Each corner of a pool robot rolls on a soft foam sleeve. The tube inside the sleeve is the piece wanted here: it carries the foam and turns it. Positions are along the axle, from the robot's centre plane.

- Length: from 12 mm to 140 mm.
- The sleeve rolls at 84 mm diameter and needs at least 15 mm of foam. It is pushed on from the outer end and must not slip round.
- Drive comes at the outer end from a hexagon 20 mm across flats, which reaches from 140 in to 126 mm and tapers 0.6 degrees. Peak torque is 1.75 N m.
- A separate plug, pressed 8 mm into the inner end, will run on the 7.94 mm axle, which passes right through.
- Standing on land, full of water, the robot puts 50 N on each roller.
- The tube must fill under water and empty again; trapped air would float the robot.
- 48,000 a year.

The tube needs a closed, driven outer end and an open inner one, which is a cup: one ABS moulding with a 2.2 mm wall.

It is 50 mm in diameter at the inner end, which leaves 17 mm for the foam, and 47.5 at the outer. This taper lets the long core draw, and gives the sleeve a smaller end to start on. Six low ribs along the outside, 0.6 to 0.7 mm proud, press into the foam and carry it round. They stop 8 mm short of the outer end, so the sleeve starts on a smooth tube.

The drive goes into a hexagonal socket with 0.15 mm of play on each flat and a wall of about 2.4 mm round it. Its mouth is chamfered, because the roller is slid on blind. The socket is open right through for the axle.

Six 5 mm holes in the 2.5 mm end floor let water in and out.

The model, in CadQuery:

```python
"""Roller tube."""

import math
import cadquery as cq

WALL = 2.5
ROLLER_IN = 11
ROLLER_OUT = 140
TUBE_D = 50
HEX = 20


def turned(profile):
    """A profile of (radius, y) revolved about the Y axis."""
    return cq.Workplane("XY").polyline(profile).close().revolve(360, (0, 0, 0), (0, 1, 0))


def hexagon(flats, y, by=0.0, corner=1.0):
    """The outline of a hexagon with round corners, square to Y and grown by some amount."""
    core = (flats - 2 * corner) / math.cos(math.radians(30))
    return cq.Workplane("XZ", origin=(0, y, 0)).polygon(6, core).offset2D(corner + by).val()


def hex_pad(flats, a, b, draft, by):
    """The hexagon from a to b; it narrows toward b by the draft in degrees."""
    last = by - abs(b - a) * math.tan(math.radians(draft))
    return cq.Workplane(obj=cq.Solid.makeLoft([hexagon(flats, a, by), hexagon(flats, b, last)], True))


TUBE_TAPER = 1.25  # on the radius, from end to end

r, y0, y1 = TUBE_D / 2, ROLLER_IN + 1, ROLLER_OUT

drum = turned([(0, y0), (r, y0), (r - TUBE_TAPER, y1 - 1), (r - TUBE_TAPER - 1, y1), (0, y1)])

# ribs that carry the sleeve round
length = y1 - 8 - y0
rib = cq.Solid.makeCone(
    2, 2 - length * math.tan(math.radians(0.6)), length, cq.Vector(0, 0, 0), cq.Vector(0, 0, -1)
)
ribs = (
    cq.Workplane("XZ", origin=(0, y0, 0))
    .polarArray(r - 1.3, 30, 360, 6)
    .eachpoint(lambda loc: rib.moved(loc), useLocalCoordinates=True)
)
drum = drum.union(ribs)

drum = drum.cut(turned([(0, y0), (r - 2.2, y0), (r - 2.2 - TUBE_TAPER, y1 - WALL), (0, y1 - WALL)]))
drum = drum.union(hex_pad(HEX, y1 - 1, y1 - 14, 0.6, 2.5))
drum = drum.cut(hex_pad(HEX, y1 + 0.2, y1 - 1.6, 30, 1))
drum = drum.cut(hex_pad(HEX, y1 + 1, y1 - 15, 0.6, 0.15))

holes = (
    cq.Workplane("XZ", origin=(0, y1 + 1, 0))
    .polarArray(17.5, 30, 360, 6)
    .circle(5 / 2)
    .extrude(5)
)
drum = drum.cut(holes)

result = drum
```
